A wheeled antenna stand holds its mast in a square socket on a flat base, both of PVC. This part braces the socket's front wall against the base. Sizes count from the foot of that wall.

- Carry a forward moment of 170 N m: 68 from the antennas and 100 from a push.
- The base has a groove 12.2 wide and 6 deep, with rounded ends, from 40 to 375 mm ahead of the wall.
- M6 screws come up through the base, on the groove's middle, at 80 and 335 mm.
- One M5 screw comes through the wall 220 mm above the base.
- The wall is 18 mm thick, but pockets in its inner face leave only a 3 mm skin behind the gusset from 46 to 210 mm and from 230 to 316 mm above the base.
- A 2 mm plastic strip is bent over the free edge; its inner bends need a 6 mm radius.
- Stay within 480 mm of the wall, and below its top at 382 mm.
- No metal. 20 a year.

The groove sets the thickness at 12 mm, so I rout the gusset from PVC sheet, which can be solvent-cemented to a PVC wall and base. It stands 245 mm high against the wall. Behind it the wall is solid only in two bands, whose middles lie 23 and 220 mm up, and the thin skin between them gives way to the load. If that joint alone took the whole moment, each band would see 170,000 / 197 = 863 N: a pull of 863 / (12 × 46) = 1.6 MPa on the cement at the foot, and a pressure of 863 / (12 × 20 − 24) = 4.0 MPa at the upper band, less its screw hole. A cured cement joint in PVC bears some 6 MPa, so both hold.

The foot runs 415 mm forward. The free edge has a 34 mm flat at the top, a straight slope, and a toe 30 mm high. Both corners are rounded to 6 mm, so that the strip bends round them without a gap.

A tenon 315 mm long and 6 deep enters the groove. Its roots keep a 4 mm radius from the cutter, and the groove's 10 mm of spare length at each end gives them room. Two M6 threads, 20 deep, come up through the tenon, and an M5 thread, 14 deep, faces the wall. These screws draw the joints shut while the cement sets.

The model, in OpenSCAD:

```openscad
// Front gusset, drawn lying flat: x runs forward from the wall, y up from the base, and z = 0 is the middle of its thickness.

$fn = 96;
eps = 0.01;

PITCH = [[4, 0.7], [5, 0.8], [6, 1], [8, 1.25], [14, 1]];
TONGUE = 6;
TONGUE_R = 4;
GUSSET_T = 12;
GUSSET_H = 245;
GUSSET_FLAT = 34;
GUSSET_TOE = 30;
GUSSET_R = 6;
FRONT_GUSSET = 415;
GUSSET_TONGUE_IN = 50;  // from each end
GUSSET_SCREW_IN = 80;  // from each end
GUSSET_SCREW_H = 220;

// A blind thread, drilled three pitches deeper, that ends in the drill's point.
// Its mouth is at the origin and it runs down along -z.
module tapped_hole(d, depth) {
    pitch = lookup(d, PITCH);
    drill = round((d - pitch) * 10) / 10;
    bottom = depth + 3 * pitch;
    rotate_extrude()
        polygon([
            [0, eps], [d / 2, eps], [d / 2, -depth], [drill / 2, -depth],
            [drill / 2, -bottom], [0, -bottom - 0.3 * drill]
        ]);
}

// The plate above its base; only the corners of the free edge are rounded.
module gusset_outline(length) {
    over = 2 * GUSSET_R;
    intersection() {
        square([length, GUSSET_H]);
        offset(r = GUSSET_R) offset(delta = -GUSSET_R)
            polygon([
                [-over, GUSSET_H], [GUSSET_FLAT, GUSSET_H],
                [length, GUSSET_TOE], [length, -over], [-over, -over]
            ]);
    }
}

// The tongue below the base, with its root corners filleted.
module tongue_outline(length) {
    root = GUSSET_TONGUE_IN - TONGUE_R;
    difference() {
        translate([root, -TONGUE])
            square([length - 2 * root, TONGUE + eps]);
        for (x = [root, length - root])
            hull()
                for (y = [-TONGUE_R, -TONGUE - TONGUE_R])
                    translate([x, y]) circle(TONGUE_R);
    }
}

module gusset(length) {
    difference() {
        translate([0, 0, -GUSSET_T / 2])
            linear_extrude(GUSSET_T)
                union() {
                    gusset_outline(length);
                    tongue_outline(length);
                }
        for (x = [GUSSET_SCREW_IN, length - GUSSET_SCREW_IN])
            translate([x, -TONGUE, 0]) rotate([90, 0, 0]) tapped_hole(6, 20);
        translate([0, GUSSET_SCREW_H, 0]) rotate([0, -90, 0]) tapped_hole(5, 14);
    }
}

gusset(FRONT_GUSSET);
```
